- Rear wall of a drone's camera nose, by which the nose hangs on the body. Datum: nose centre; u aft, y sideways, w up, in mm.
- Body wall: front face at u 18.5, 1.0 thick. Four soft dampers bridge a 3.5 gap to it at (y, w) = (±9.3, 12) and (±9.3, -20.3); each grips a 1.0 wall in a 3.0 hole.
- The nose weighs about 41 g. It may move 0.9 forward, sideways, up or down, and must stay on in a drop. The body wall has 5.0 holes at (±10.6, -3.4) for this.
- Camera carrier: ears at (±10.6, 3), rear face u -8.5, to be clamped forward by 1.6 mm screws that bite in the nose shell. The shell lies ahead of this part and meets it along the program's NOSE_SEAM, given as (u, w), with a gap of 0.12 measured along u.
- Lens rings 19.8 across pass at top and bottom.
- The body draws cooling air through a 10 x 9 window at w -10; a soft foam ring, 3 wide, joins it to the nose across the gap. Leads pass through a 12 x 4.4 window at w 1.2. Fresh air enters the nose through this part, and has to pass along both cameras.
- 150,000 a year, outdoors.

The dampers set the wall at 1.0 mm, and the back face lies at u 15 to leave their gap. PC-ABS, moulded and drawn aft, suits the many features that all point that way.

Two posts about 3.2 mm thick pass through the body wall's 5.0 mm holes, which gives the 0.9 mm of sideways travel. They end 0.9 mm behind that wall, where a wide-headed screw goes in, so the nose can't pull off its dampers.

The clamping screws have to reach far forward. Each gets a deep well with a 1.0 mm floor that presses on the carrier's ear, so one screw holds back, carrier and whatever lies ahead of it.

Six slots of 10 x 1.5 mm let air in near the top and bottom. Their 90 mm² matches the outgoing window, and this air passes along the cameras on its way. Left open, the leads' window would let air in too: nearly 50 mm² is free round the leads, so about a third of the inlet area would bypass the cameras. A pad of soft closed-cell foam, 15 x 7.4 x 2 mm, is therefore bonded over that window from inside, between the two screw wells. Its slit is 12 mm long, as wide as the window, so the leads' plugs can still be pushed through, and the foam then closes round the leads.

The model, in build123d:

```python
"""Nose back."""

import math
from functools import cache
from build123d import *

LEFT, RIGHT = -1, 1
SIDES = (LEFT, RIGHT)
WALL = 1.0
SEAM = 0.12  # shadow gap between covers
BULKHEAD_U = 18.5
NOSE_SEAM = [(4, 45), (4, 34.2), (12.6, 27.6), (11.8, 24.6), (-16.6, 9.8), (-17.0, 6.6), (-9.4, -14.2), (11.8, -25.0), (12.6, -27.6), (4, -34.2), (4, -45)]
BACK_R, BACK_U = 3, 15
BACK = [(-26, 12.0, 31.5), (8.6, 11.5, 31.1), (12, 11.4, 26.5)]
PILOT = 1.3
CLEAR = 1.9
WELL_D = 3.5
AIR_SLOT = (10, 1.5)
AIR_SLOTS = (19, 21.8, 24.6)
AIR_WINDOW = (10, 9, -10)
LEAD_WINDOW = (12, 4.4, 1.2)  # a slit foam pad, 15 x 7.4 x 2, is bonded over it from inside
DAMPER_HOLE = 3.0
DAMPER_GRIP = 1.0
NOSE_DAMPERS = [(9.3, 12), (9.3, -20.3)]  # y, w
NOSE_STOP = (10.6, -3.4)
STOP_POST = 3.2
NOSE_TRAVEL = 0.9
NOSE_SCREW, SPINE_U, SPINE_T = (10.6, 3.0), -9.7, 1.2
LENS_HOLE = 20.4


def slope(degrees):
    return math.tan(math.radians(degrees))


def outline(points, radius=0, inset=0.0, at=Plane.XY):
    """A closed polygon with rounded corners, moved in by inset."""
    corners = [Vector(p) for p in points]
    radii = radius if isinstance(radius, (tuple, list)) else [radius] * len(corners)
    turn = math.copysign(1, sum(a.cross(b).Z for a, b in zip(corners, corners[1:] + corners[:1])))
    arcs = []
    for before, corner, after, r in zip(corners[-1:] + corners, corners, corners[1:] + corners[:1], radii):
        a, b = (corner - before).normalized(), (after - corner).normalized()
        bend = math.atan2(a.cross(b).Z, a.dot(b))
        inward = (Vector(-a.Y, a.X) + Vector(-b.Y, b.X)).normalized() * turn
        corner, way = corner + inward * inset / math.cos(bend / 2), math.copysign(1, bend * turn)
        r = r and max(r - inset * way, 0.2)
        run = r * abs(math.tan(bend / 2))
        arcs.append([at.from_local_coords(p) for p in (corner - a * run, corner + inward * way * r * (1 / math.cos(bend / 2) - 1), corner + b * run)])
    edges = []
    for arc, following in zip(arcs, arcs[1:] + arcs[:1]):
        if (arc[0] - arc[2]).length > 1e-6:
            edges.append(Edge.make_three_point_arc(*arc))
        edges.append(Edge.make_line(arc[2], following[0]))
    return Wire(edges)


def across(axis, value):
    """The plane square to an axis, with (y, z), (x, z) or (x, y) as its coordinates."""
    return {"x": Plane.YZ.offset(value), "y": Plane.XZ.offset(-value), "z": Plane.XY.offset(value)}[axis]


def prism(points, axis, start, end, radius=0, inset=0.0, draft=0.0):
    """An outline run along an axis; with draft it narrows toward its end."""
    first = outline(points, radius, inset, across(axis, start))
    if not draft:
        return Solid.extrude(Face(first), across(axis, end).origin - across(axis, start).origin)
    return Solid.make_loft([first, outline(points, radius, inset + abs(end - start) * slope(draft), across(axis, end))], ruled=True)


def oblong(a0, a1, b0, b1):
    return [(a0, b0), (a1, b0), (a1, b1), (a0, b1)]


def centred(length, width, a=0.0, b=0.0):
    return oblong(a - length / 2, a + length / 2, b - width / 2, b + width / 2)


def peg(d, axis, start, end, at=(0, 0), draft=0.0):
    """A round boss or hole along an axis; with draft it narrows toward its end."""
    a, b = (across(axis, v).from_local_coords(at) for v in (start, end))
    plane, length = Plane(a, z_dir=b - a), abs(end - start)
    return Solid.make_cone(d / 2, d / 2 - length * slope(draft), length, plane) if draft else Solid.make_cylinder(d / 2, length, plane)


def pebble(centres, radius):
    """A faceted body whose edges and corners are blended."""
    with BuildPart() as body:
        ConvexPolyhedron(centres)
        offset(amount=radius, kind=Kind.ARC)
    return body.part.solid()


def handed(shape, side):
    return shape if side == RIGHT else shape.mirror(Plane.XZ)


def both(*shapes):
    return [handed(shape, side) for shape in shapes for side in SIDES]


def wide(half):
    """Points of the right half, with those of the left."""
    return [(p[0], p[1] * side, *p[2:]) for p in half for side in SIDES]


@cache
def back_body(inset=0.0):
    return pebble(wide([(u, y, w * way) for u, y, w in BACK for way in (1, -1)]), BACK_R - inset)


def ahead_of_seam(shift=0.0):
    return prism([*((u + shift, w) for u, w in NOSE_SEAM), (-60, -45), (-60, 45)], "y", -40, 40, (0, 0, 2, 2, 2, 2, 2, 2, 2, 0, 0, 0, 0))


def pilot(at, mouth, end, axis="z"):
    return peg(PILOT, axis, mouth, end, at[:2], 0.55)


def nose_window(size, start, end, level=None):
    width, height, w = size
    return prism(centred(width, height, 0, w if level is None else level), "x", start, end, 1.5)


def up_and_down(*shapes):
    return [*shapes, *(shape.mirror(Plane.XY) for shape in shapes)]


def back_well(side, grow=0.0):
    """The deep recess for a screw that draws back, carrier and shell together."""
    floor = SPINE_U + SPINE_T + WALL - grow
    return peg(WELL_D + 2 * grow + 2 * (18 - floor) * slope(0.6), "x", 18, floor, (NOSE_SCREW[0] * side, NOSE_SCREW[1]), 0.6)


STOP_U = BULKHEAD_U + WALL + NOSE_TRAVEL

with BuildPart() as back:
    add(back_body())
    add([ahead_of_seam(SEAM), back_body(DAMPER_GRIP)], mode=Mode.SUBTRACT)
    add([back_well(side, WALL) & back_body(0.3) for side in SIDES])
    add(both(prism(centred(4.6, 4.4, NOSE_SCREW[0] + 2.3, NOSE_SCREW[1]), "x", BACK_U, SPINE_U + SPINE_T + 0.2, 0, -0.2, 0.55) & back_body(0.3)))
    add(both(peg(STOP_POST + 0.1, "x", BACK_U - 0.5, STOP_U, NOSE_STOP, 0.6)))
    add(both(pilot(NOSE_STOP, STOP_U, STOP_U - 5.6, "x")), mode=Mode.SUBTRACT)
    add([back_well(side) for side in SIDES] + [peg(CLEAR, "x", -10, -6, (NOSE_SCREW[0] * side, NOSE_SCREW[1])) for side in SIDES], mode=Mode.SUBTRACT)
    add([*both(*(peg(DAMPER_HOLE, "x", BACK_U - 2, BACK_U + 1, at) for at in NOSE_DAMPERS)), *up_and_down(peg(LENS_HOLE, "z", 30, 37))], mode=Mode.SUBTRACT)
    add([nose_window(size, BACK_U - 2, BACK_U + 1) for size in (AIR_WINDOW, LEAD_WINDOW)], mode=Mode.SUBTRACT)
    add(up_and_down(*(prism(centred(*AIR_SLOT, 0, w), "x", BACK_U - 2, BACK_U + 1, 0.6) for w in AIR_SLOTS)), mode=Mode.SUBTRACT)

result = back.part
```
